- Leads water inside a hose reel's drum, from the hollow shaft to the first turn of hose.
- Datum: the shaft's axis; angles run from the outlet hole.
- Inner end: fits a 25 mm seat in the shaft, starting 11.5 mm from the axis and pointing straight out.
- Outer end: a hose tail with a socket for 25 mm tube. The hose's centre line touches a 220 mm radius at 34°, running onwards, and the tail takes up the last 34 mm before that point.
- The drum's skin, at 200 mm radius, is open from -5° to +9°.
- The reel's side disc is 21 mm to one side.
- Water: up to 250 L/min and 12 bar, left standing between uses.
- 20 a year.

Water has to leave the shaft radially and join the hose along its turn, a change of direction of 124°. One bent tube does that without a fitting inside the drum. It is stainless 304, since water stands in it, 25 mm outside with a 2 mm wall.

The wall is set by bending and welding: 12 bar stresses it only to 1.2 × 21 / 4 = 6 MPa. In the 21 mm bore, full flow runs at 12 m/s.

The straight leg runs out about 180 mm, almost to the drum's skin. Then a single bend of 38 mm centre-line radius, 1.5 times the tube, leads through the opening. The outer leg has 114 mm between corner and end, and this bend uses 71 of them. The remaining 43 mm give the bender a grip and the socket a straight end. At a 60 mm radius almost nothing straight would be left.

The model, in build123d:

```python
"""Reel riser."""

import math
from build123d import *

DRUM_D = 400
HOSE_D = 40
SHAFT_D = 35
SHAFT_WALL = 6
TAIL_COLLAR = 4
CUT = Mode.SUBTRACT


def polar(radius, angle):
    return radius * math.cos(math.radians(angle)), radius * math.sin(math.radians(angle))


def corner(before, point, after, size):
    """Start, middle and end of a rounded corner; a negative size gives a chamfer, which has no middle."""
    back, on = (before - point).normalized(), (after - point).normalized()
    if size < 0:
        return point - back * size, None, point - on * size
    half = math.radians(back.get_angle(on)) / 2
    reach = size / math.tan(half)
    return point + back * reach, point + (back + on).normalized() * (size / math.sin(half) - size), point + on * reach


def edges_through(points, sizes, closed):
    corners = [corner(points[k - 1], p, points[(k + 1) % len(points)], size) if size else (p, None, p) for k, (p, size) in enumerate(zip(points, sizes))]
    edges = []
    for k, (start, middle, end) in enumerate(corners):
        if middle is not None:
            edges.append(Edge.make_three_point_arc(start, middle, end))
        elif (end - start).length > 1e-6:
            edges.append(Edge.make_line(start, end))
        onward = corners[(k + 1) % len(corners)][0]
        if (closed or k + 1 < len(corners)) and (onward - end).length > 1e-6:
            edges.append(Edge.make_line(end, onward))
    return edges


def route(points, radius):
    """The centre line of a pipe or hose, bent to one radius."""
    return Wire(edges_through([Vector(p) for p in points], [0, *[radius] * (len(points) - 2), 0], False))


def pipe(path, outside, inside=0, mode=Mode.ADD):
    with BuildSketch(Plane(path @ 0, z_dir=path % 0)) as section:
        Circle(outside / 2)
        if inside:
            Circle(inside / 2, mode=CUT)
    sweep(section.sketch, path, mode=mode)


RISER_D = 25
RISER_BORE = 21
RISER_LEAN = 34
RISER_R = 38
COIL_R = (DRUM_D + HOSE_D) / 2
TAIL_L = 30


def riser_path():
    end = Vector(polar(COIL_R, RISER_LEAN)) - Vector(polar(TAIL_L + TAIL_COLLAR, RISER_LEAN + 90))
    return route([(SHAFT_D / 2 - SHAFT_WALL, 0, 0), (COIL_R / math.cos(math.radians(RISER_LEAN)), 0, 0), end], RISER_R)


with BuildPart() as part:
    pipe(riser_path(), RISER_D, RISER_BORE)

result = part.part
```
